- Deck and lower skin of a greenhouse robot. It carries the electronics and hides the frame.
- Datum: centreline, midway between the axles; x left, y rearward, in mm.
- It lies on four cross-walls. M4 screws: x 0 and ±45 at y -254.7 and -86; x ±45 at y 254.7 and 315.3. The arm's foot clamps it over the front two walls.
- Tyres: 166 across, centres at y ±285, inner faces at x ±183, tops 46 below the deck and rising about 27. The front ones steer up to 28°, and the rear ones lean in 12° as they rise.
- M4 fixings: computer (0.5 kg) at x -95 and -25, y -36 and 80; trim at (±112, -157) and (±131, 52); cable clips at (±84, -150) and (±97, 130).
- Circuit board, five M3: (6, -29), (6, 85), (109, -29), (116, 85), (53, 28).
- Controls at y 200: 22 mm at x 0, 16 mm at ±60. Cable holes, 20 mm: (0, -52), (70, -52).
- Damp.
- 20 a year.

The arm's load passes straight through the sheet into the walls below, so the deck only carries its electronics. 2 mm 5052 is enough, and it bends to an inside radius of one thickness without cracking. Making deck and skin from one blank saves a row of joints that would let drips in.

Seven flanges turn down round the edge: two front lips at 42°, the long flanks at 67°, and the rear corners and tail at 78°. They also stiffen the sheet. The flanks are up to 59 mm deep between the wheels, but no more than 29 beside the front tyres, and they taper to 22 at the back.

Neighbouring flanges meet with a 0.3 mm seam, and 1.5 mm reliefs keep the bends from tearing at the corners. Clinch nuts take the M4 screws of the computer, trim and clips, because 2 mm of sheet holds too little thread. The edges are broken 0.3 mm by hand, and the piece is powder coated.

CAD program (CadQuery, mm):

```python
"""Skirt."""

import math
import cadquery as cq

WHEELBASE = 570
FRONT_Y = -WHEELBASE / 2
REAR_Y = WHEELBASE / 2
PLATE_T, PLATE_GAP = 8, 52.6  # the bulkheads, and the room between the two at each axle
PLATE_MID = (PLATE_GAP + PLATE_T) / 2
MID_Y = -86  # bulkhead behind the arm
DECK_SCREW_X = 45
SKIRT_T = 2
SKIRT_EDGE, SKIRT_SLOPE = ((145, -282), (159, 244)), 67
SKIRT_HEM = [(0, 7), (14, 22, 6), (84, 29, 2), (87, 21, 2), (104, 23, 2), (106, 32, 2), (379, 59, 10), (474, 45, 10), (526, 22)]  # along the edge, and down the flank
WING_ROOT, WING_SLOPE, WING_DEPTH, WING_ARCH = (55, -297), 42, 17, 14  # each front wing slopes down to a lip, which is deepest beside the arch
TAIL, TAIL_SLOPE = (132, 327), 78  # the rear corners and the tail are turned down too
SEAM, RELIEF = 0.15, 1.5  # at a corner, off each flange's edge and off each bend
BAND = [(82, -293), (121, -208), (149, 98)]
BAND_SCREWS = (50, 260)
COMPUTER_AT = (-60, 22)
COMPUTER_HOLES = [(x, y) for x in (-35, 35) for y in (-58, 58)]
CLIP_AT = (72, -150)
MOTOR_CLIP_AT = (85, 130)
CLIP_SCREW = 12
CLINCH_HOLE = 5.4
CHASSIS_BOARD_AT = (61, 28)
CHASSIS_BOARD_HOLES = [(-55, -57), (-55, 57), (48, -57), (55, 57), (-8, 0)]
WIRE_PORTS, WIRE_PORT_D = [(0, -52), (70, -52)], 20
STOP_AT, SWITCH_AT, CHARGE_AT = (0, 200), (-60, 200), (60, 200)
EDGE_BREAK = 0.3  # on long sheet pieces
CLEAR = {2: 2.4, 2.5: 2.9, 3: 3.4, 4: 4.5, 5: 5.5, 6: 6.6, 8: 9}


def toward(a, b, length):
    """The point that lies so far from a, on the way to b."""
    f = length / math.dist(a, b)
    return a[0] + (b[0] - a[0]) * f, a[1] + (b[1] - a[1]) * f


FOOT_SCREWS = [(x, y) for y in (FRONT_Y + PLATE_MID, MID_Y) for x in (-DECK_SCREW_X, 0, DECK_SCREW_X)]
TAIL_SCREWS = [(x, REAR_Y + y) for y in (-PLATE_MID, PLATE_MID) for x in (-DECK_SCREW_X, DECK_SCREW_X)]
COMPUTER_SCREWS = [(COMPUTER_AT[0] + x, COMPUTER_AT[1] + y) for x, y in COMPUTER_HOLES]
CLIP_SCREWS, MOTOR_CLIP_SCREWS = ([(s * (x + CLIP_SCREW), y) for s in (1, -1)] for x, y in (CLIP_AT, MOTOR_CLIP_AT))


def outline(points):
    """A closed wire through corners (x, y); a third number rounds that corner."""
    runs = []
    for k, p in enumerate(points):
        at = cq.Vector(*p[:2])
        if len(p) < 3:
            runs.append([at])
            continue
        u, v = ((cq.Vector(*q[:2]) - at).normalized() for q in (points[k - 1], points[(k + 1) % len(points)]))
        half = u.getAngle(v) / 2
        runs.append([at + u * (p[2] / math.tan(half)), at + (u + v).normalized() * (p[2] / math.sin(half) - p[2]), at + v * (p[2] / math.tan(half))])
    wire = cq.Workplane("XY").moveTo(runs[0][-1].x, runs[0][-1].y)
    for run in runs[1:] + runs[:1]:
        wire = wire.lineTo(run[0].x, run[0].y)
        if len(run) > 1:
            wire = wire.threePointArc(run[1], run[2])
    return wire.close()


def both_sides(half):
    """A whole outline from its +x half."""
    return half + [(-p[0], *p[1:]) for p in half[::-1] if p[0]]


def flipped(points):
    return [(-p[0], *p[1:]) for p in points]


class Flange:
    """A panel that is bent down from the edge start to end, and lies to its left."""

    def __init__(self, start, end, slope):
        self.start, self.end, self.slope = start, end, slope
        self.length = math.dist(start, end)
        self.middle = ((start[0] + end[0]) / 2, (start[1] + end[1]) / 2)
        angle = math.degrees(math.atan2(end[1] - start[1], end[0] - start[0]))
        self.root = cq.Location((*start, 0), (0, 0, 1), angle)
        # from the root to the flat; the inside radius is one thickness
        self.tilt = cq.Location((0, 0, -SKIRT_T), (1, 0, 0), -slope) * cq.Location((0, 0, SKIRT_T))


def folded(flange, edge):
    """The bend and the flat of a flange; the flat's edges are broken, but for the one at which it is bent."""
    bend = (
        cq.Workplane("XZ")
        .rect(flange.length, SKIRT_T, centered=False)
        .revolve(flange.slope, (0, -SKIRT_T), (-1, -SKIRT_T))
    )
    flat = outline(edge).extrude(SKIRT_T).faces("|Z").edges("not <Y").chamfer(EDGE_BREAK)
    return cq.Workplane(obj=bend.union(flat.val().moved(flange.tilt)).val().moved(flange.root))


def mitre(flange, other, depth, side):
    """The point so far down a flange at which it meets the next one; side is -1 at its start and 1 at its end."""
    flat, wall = cq.Plane(flange.root * flange.tilt), cq.Plane(other.root * other.tilt)
    start = flat.toWorldCoords((0, depth))
    return (wall.origin - start).dot(wall.zDir) / flat.xDir.dot(wall.zDir) - side * SEAM, depth


def level(flange, depth, other):
    """How far down the other flange is as low as this depth on the first."""
    return depth * math.sin(math.radians(flange.slope)) / math.sin(math.radians(other.slope))


def before(f, other, depth):
    return [(0, 0), (0, RELIEF), mitre(f, other, RELIEF + 1, -1), mitre(f, other, depth, -1)]


def after(f, other, depth):
    return [mitre(f, other, depth, 1), mitre(f, other, RELIEF + 1, 1), (f.length, RELIEF), (f.length, 0)]


def band_screws():
    """Where the waist band's feet are screwed to the deck."""
    a, b = cq.Vector(*BAND[1]), cq.Vector(*BAND[2])
    way = (b - a).normalized()
    points = [a + way * u + cq.Vector(0, 0, 1).cross(way) * 14 for u in BAND_SCREWS]
    return [(s * p.x, p.y) for p in points for s in (-1, 1)]


# Round the deck from the arch: the right wing's lip, flank and rear corner, and the tail
corners = [*flipped([WING_ROOT, *SKIRT_EDGE, TAIL]), TAIL]
slopes = (WING_SLOPE, SKIRT_SLOPE, TAIL_SLOPE, TAIL_SLOPE)
flanges = [Flange(toward(a, b, RELIEF), toward(b, a, RELIEF), slope) for a, b, slope in zip(corners, corners[1:], slopes)]
lip, flank, corner, tail = flanges

front, rear = SKIRT_HEM[0][1], SKIRT_HEM[-1][1]
tip, hem = level(flank, front, lip), level(flank, rear, corner)
lip_edge = [(0, 0), (0, RELIEF), (WING_ARCH, WING_DEPTH, 6), *after(lip, flank, tip)]
flank_edge = before(flank, lip, front) + SKIRT_HEM[1:-1] + after(flank, corner, rear)
corner_edge = before(corner, flank, hem) + after(corner, tail, hem)
half = before(tail, corner, hem)
tail_edge = half + [(tail.length - x, y) for x, y in half[::-1]]

# The deck, whose edges are broken, but for those at which it is bent
bends = flipped([point for f in flanges for point in (f.start, f.end)])
deck_edge = both_sides([(WING_ROOT[0] - 8, FRONT_Y + PLATE_GAP / 2 - 7, 6), *bends[:-1]])
piece = (
    outline(deck_edge)
    .extrude(SKIRT_T)
    .faces("|Z")
    .edges()
    .filter(lambda e: all(math.dist((-abs(e.Center().x), e.Center().y), f.middle) > 0.01 for f in flanges))
    .chamfer(EDGE_BREAK)
)

holes = [
    (CLEAR[4], FOOT_SCREWS + TAIL_SCREWS),
    (CLINCH_HOLE, band_screws() + COMPUTER_SCREWS + CLIP_SCREWS + MOTOR_CLIP_SCREWS),
    (4.2, [(CHASSIS_BOARD_AT[0] + x, CHASSIS_BOARD_AT[1] + y) for x, y in CHASSIS_BOARD_HOLES]),
    (WIRE_PORT_D, WIRE_PORTS),
    (22.3, [STOP_AT]),
    (16.2, [SWITCH_AT, CHARGE_AT]),
]
for d, points in holes:
    piece = piece.cut(cq.Workplane("XY").pushPoints(points).circle(d / 2).extrude(SKIRT_T))

for flange, edge in ((lip, lip_edge), (flank, flank_edge), (corner, corner_edge)):
    side = folded(flange, edge)
    piece = piece.union(side).union(side.mirror("YZ"))

result = piece.union(folded(tail, tail_edge))
```
